- Upper seat of a compression spring on an M12 × 1.75 adjusting screw. It travels with the screw and must not turn on it once set.
- Spring: 18.5 mm outside, 12.5 mm inside, ground ends. It pushes up with 333 N when set and 555 N when closed.
- It is run down the thread at assembly until the spring is 18 mm long, then locked there with an M4 × 4 set screw.
- Above the spring, 26 mm is free up to a fixed plate when the screw is part-way up. 17 mm of that is needed for further travel. Meeting the plate ends the travel.
- The screw's thread continues above, and other nuts must still pass over it.
- 3,000 a year.

The space leaves 9 mm of height once the travel is taken off, so a standard M12 nut of 10.8 mm is too tall. I make one 8 mm high, which keeps 4.6 turns of thread, plenty for 555 N.

Hexagon bar of 18 mm across flats nearly matches the spring's outside, so the ground end coil sits on a flat ring, and an ordinary spanner runs the nut down against the spring. Free-cutting steel suits a part that is only drilled, tapped, chamfered and parted off. Zinc plating keeps it from rusting.

To lock it, an M4 hole runs from the middle of one flat into the bore. The wall there is 3 mm, so the 4 mm set screw bears on the thread while standing 1 mm proud of the flat. A jam nut would do the same job but would use up the travel.

The part in CadQuery (millimetres):

```python
"""Spring nut."""

from math import cos, radians, tan
import cadquery as cq

M4 = 4
M12 = 12
NUT_AF = 18
SPRING_NUT_H = 8


def turned(*profile):
    """A solid of revolution about Z, from (radius, height) corners."""
    return cq.Workplane("XZ").polyline(profile).close().revolve(360, (0, 0), (0, 1))


def hex_blank(across_flats, height):
    """A hexagon with its corners chamfered at 30 degrees."""
    r, drop = across_flats / 2, 2 * tan(radians(30))
    return (
        cq.Workplane("XY")
        .polygon(6, across_flats / cos(radians(30)))
        .extrude(height)
        .intersect(turned((0, 0), (r, 0), (r + 2, drop), (r + 2, height - drop), (r, height), (0, height)))
    )


result = (
    hex_blank(NUT_AF, SPRING_NUT_H)
    .faces(">Z")
    .workplane(origin=(0, 0, SPRING_NUT_H))
    .hole(M12)
    .cut(cq.Workplane("XZ", origin=(0, 0, SPRING_NUT_H / 2)).circle(M4 / 2).extrude(NUT_AF))
)
```
